- Shade of a reading lamp, open downward. Datum: inside of its closed top, on the axis, distances toward the opening.
- The lampholder, 42 mm across, fills 18 to 75 mm. The bulb, 60 W at most, 64 mm across and 142 mm long, starts at 48 mm and must not stick out.
- The holder's bracket hangs from the top by an M10 nipple on the axis. An M3 screw 14 mm off the axis stops it turning.
- A swivel carries the shade from the side, on the same side as that screw, at 33 mm. Its M10 tail is square to the axis. Its seat, 25 mm across, is hollowed to fit a cylinder of 94 mm; tail and bush reach 14 mm inside that cylinder.
- The swivel holds 1 N m. A light head keeps the lamp stable.
- Matte black outside, dry rooms, 2,000 a year.

Light, round and thin, in batches: spun aluminium. Alloy 3003 starts soft and is annealed between stages. The wall is 1.21 mm, and the shade weighs about 0.4 kg.

The neck is 94 mm across, to fit the swivel's seat, and 93 mm long. Between the holder and the end of the swivel's bush it leaves 12 mm for the wires. Below it the shade steps out to a drum that opens from 186 to 199 mm and lets the light spread.

The height is 193 mm inside. The bulb ends at 48 + 142 = 190 mm, 3 mm short of the opening.

No wall narrows toward the opening, so the shell comes off its mandrel. Corners have inside radii of 4 and 6 mm, and the rim is rolled inward afterwards, which stiffens it and hides the cut edge.

Holes: 10.5 mm in the top, which also centres the spinning; 3.4 mm beside it; 10.5 mm in the neck. The outside is powder coated black, the inside copper.

The part in CadQuery (millimetres):

```python
"""Shade. Spun from the soft temper and annealed between stages; spinning leaves it about half hard (H14)."""

import math

import cadquery as cq

LAMP_CLEAR = 10.5
FIXING_CLEAR = 3.4
NECK_D, NECK_H, DRUM_D, RIM_D, SHADE_H = 94, 93, 186, 199, 193
NECK_R, DRUM_R, SWIVEL_AT = 4, 6, 33
SHADE_T, LIP_R = 1.21, 0.8
KEEPER_AT = 14


def polar(centre, radius, angle):
    """The point at that radius and angle from the centre."""
    return centre[0] + radius * math.cos(angle), centre[1] + radius * math.sin(angle)


def shade_profile():
    """The section of the shade, as (radius, z) in the xz plane."""
    neck, drum, rim = (d / 2 - SHADE_T for d in (NECK_D, DRUM_D, RIM_D))
    rim_z = SHADE_H - LIP_R - SHADE_T
    lean = math.atan2(rim - drum, rim_z - NECK_H)  # drum wall from the vertical
    out, up, back = -lean, math.pi / 2 - lean, math.pi - lean

    # centres of the drum bend and the lip
    bend = (drum - DRUM_R * math.tan(up / 2), NECK_H + DRUM_R)
    lip = polar((rim, rim_z), LIP_R, back)

    return (
        cq.Workplane("XZ")
        # outside, from the axis to the rim
        .moveTo(0, -SHADE_T)
        .lineTo(neck - NECK_R, -SHADE_T)
        .tangentArcPoint((NECK_D / 2, NECK_R), relative=False)
        .lineTo(NECK_D / 2, NECK_H - NECK_R)
        .tangentArcPoint((neck + NECK_R, NECK_H - SHADE_T), relative=False)
        .lineTo(bend[0], NECK_H - SHADE_T)
        .tangentArcPoint(polar(bend, DRUM_R + SHADE_T, out), relative=False)
        .lineTo(*polar(lip, LIP_R + SHADE_T, out))
        # rolled lip
        .threePointArc(polar(lip, LIP_R + SHADE_T, up), polar(lip, LIP_R + SHADE_T, back))
        .lineTo(*polar(lip, LIP_R, back))
        .threePointArc(polar(lip, LIP_R, up), polar(lip, LIP_R, out))
        # inside, back to the axis
        .lineTo(*polar(bend, DRUM_R, out))
        .tangentArcPoint((bend[0], NECK_H), relative=False)
        .lineTo(neck + NECK_R, NECK_H)
        .tangentArcPoint((neck, NECK_H - NECK_R), relative=False)
        .lineTo(neck, NECK_R)
        .tangentArcPoint((neck - NECK_R, 0), relative=False)
        .lineTo(0, 0)
        .close()
    )


shade = shade_profile().revolve(360, (0, 0, 0), (0, 1, 0))

# the hole by which it is held on the mandrel, and the keeper's
shade = (
    shade.copyWorkplane(cq.Workplane("XY"))
    .pushPoints([(0, 0)])
    .hole(LAMP_CLEAR, 2 * SHADE_T)
)
shade = (
    shade.copyWorkplane(cq.Workplane("XY"))
    .pushPoints([(0, KEEPER_AT)])
    .hole(FIXING_CLEAR, 2 * SHADE_T)
)

# swivel hole in the side of the neck
shade = (
    shade.copyWorkplane(cq.Workplane("ZX", origin=(0, NECK_D / 2, 0)))
    .pushPoints([(SWIVEL_AT, 0)])
    .hole(LAMP_CLEAR, 2 * SHADE_T)
)

result = shade
```
